This piece closes the left flank (seen from the front) of a dredging robot's floodable body, above the track. 60 a year.

Measure x inward and z up from the lower outer corner, and lengths from mid-length.
- Below: the lower body's wall ends at z = 0, from x = 165 to 168.4.
- Above: the deck's underside is at z = 243.7 and its edge at x = 105.5.
- Ends: two end walls, 993 mm apart inside. They stand upright to z = 143, then lean inward at 45 degrees.
- A 26 mm water pipe passes out level, pointing 35 degrees forward of square. It crosses the upper face 380 mm ahead of mid-length, 88 mm up the slope from z = 143.
- Two bars carry 22 kg of valves. Their ends rest inside at z = 3.4, from x = 135 inward, 146 mm either side of mid-length.
- Muddy water on both sides, no pressure difference.

Floor, wall and slope could be three plates, but that means two long welds in thin sheet. One laser-cut blank of 3.42 mm S235 with two folds, 90 and 45 degrees, does the same and stiffens itself. The inside radius is 4 mm.

The floor is 174 mm deep, so it covers the lower wall's top edge and laps 5.6 mm past its inner face. That gives a fillet weld without exact fitting. The valve bars get 39 mm of floor to stand on, close to that wall, so their load of about 55 N an end hardly bends the sheet.

The slope ends at the deck's underside. Its two ends are cut back to the hips, where it meets the leaning end walls corner to corner for welding.

A round pipe that crosses a sloping sheet at an angle needs a long hole, so the cut is a slot 50.7 by 26.6 mm, turned to the pipe's direction.

CAD program (build123d, mm):

```python
"""Left body side. From the lower outer corner at mid-length, x runs forward, y inward (the brief's x) and z up."""

import math
from functools import cache
from build123d import *

BODY_T = 3.42
DECK_T = 6.35
BODY_R = 4
BODY_HALF, TUB_HALF, BODY_FRONT, BODY_BACK = 370, 205, 560, 1560
SPONSON_Z, CREASE_Z, DECK_Z = 400, 543, 650
BODY_Y, BODY_L = (BODY_FRONT + BODY_BACK) / 2, BODY_BACK - BODY_FRONT - 2 * BODY_T
SLOPE_RUN = DECK_Z - DECK_T - CREASE_Z + BODY_T * math.tan(math.radians(22.5))  # of the 45 degree faces, inside
SLOPE_L, CORNER_GAP = SLOPE_RUN * math.sqrt(2), 1.2
STUB_Y = 680
STUB_UP = 88
STUB_ANGLE = 35
HOSES = {8: (16, 16, 19, 10, 21, 36, 16, 16), 12: (21, 22, 27, 14, 27, 44, 22, 22), 16: (26, 26, 32, 18, 33, 54, 33, 22)}


def folded_section(points, thickness, radius, plane=Plane.XY):
    """The section of a folded sheet, from the corners of the face that has the metal on its left."""
    points = [Vector(p) for p in points]
    lefts = [(b - a).normalized().rotate(Axis.Z, 90) for a, b in zip(points, points[1:])]
    middle = [p + (m + n) / (1 + m.dot(n)) * thickness / 2 for p, m, n in zip(points, lefts[:1] + lefts, lefts + lefts[-1:])]
    with BuildSketch(plane) as section:
        with BuildLine():
            FilletPolyline(*middle, radius=radius + thickness / 2)
        trace(line_width=thickness)
    return section.sketch


def slope(half):
    """The outside of the 45 degree face over a wall that stands at y = -half: origin on the crease, y up the slope."""
    return Plane((0, -half, CREASE_Z - SPONSON_Z), (1, 0, 0), (0, -1, 1))


def wall_section(half, *foot):
    """A wall at y = -half with its slope, from the corners of its inner face."""
    y, crease = BODY_T - half, DECK_Z - DECK_T - SLOPE_RUN - SPONSON_Z
    return folded_section([*foot, (y, crease), (y + SLOPE_RUN, crease + SLOPE_RUN)], BODY_T, BODY_R, Plane.YZ)


def mitre_hips(half, width):
    """Trims both ends of a slope to the hips, where it meets its neighbours corner to corner."""
    start, bend = BODY_T * math.tan(math.radians(22.5)), BODY_R * math.tan(math.radians(22.5))
    with BuildSketch(slope(half)) as corners:
        Polygon((width + 1, start + bend), (width + 1, start + SLOPE_L), (width - SLOPE_RUN - 0.2, start + SLOPE_L), (width - CORNER_GAP, start + bend), align=None)
        mirror(about=Plane.YZ)
    extrude(corners.sketch, amount=BODY_T + 0.5, both=True, mode=Mode.SUBTRACT)


def body_side(side):
    """Sponson floor, wall and slope; side says toward which end the water stub's slot lies."""
    d, (ahead, out) = HOSES[16][1], (math.sin(math.radians(STUB_ANGLE)), math.cos(math.radians(STUB_ANGLE)) / math.sqrt(2))
    slot = (d + BODY_T * math.hypot(ahead, out)) / out + 1
    with BuildPart() as sheet:
        extrude(wall_section(0, (BODY_HALF - TUB_HALF + 9, BODY_T), (BODY_T, BODY_T)), amount=BODY_L / 2, both=True)
        mitre_hips(0, BODY_L / 2)
        with BuildSketch(slope(0).offset(-BODY_T / 2)):
            with Locations(Pos(side * (STUB_Y - BODY_Y), STUB_UP) * Rot(0, 0, math.degrees(math.atan2(out, side * ahead))) * Pos(0, side * 0.3)):
                SlotOverall(slot, d + 0.6)  # the stub lies on its lower edge
        extrude(amount=BODY_T, both=True, mode=Mode.SUBTRACT)
    return sheet.part


@cache
def make_left_body_side():
    return body_side(-1)


result = make_left_body_side()
```
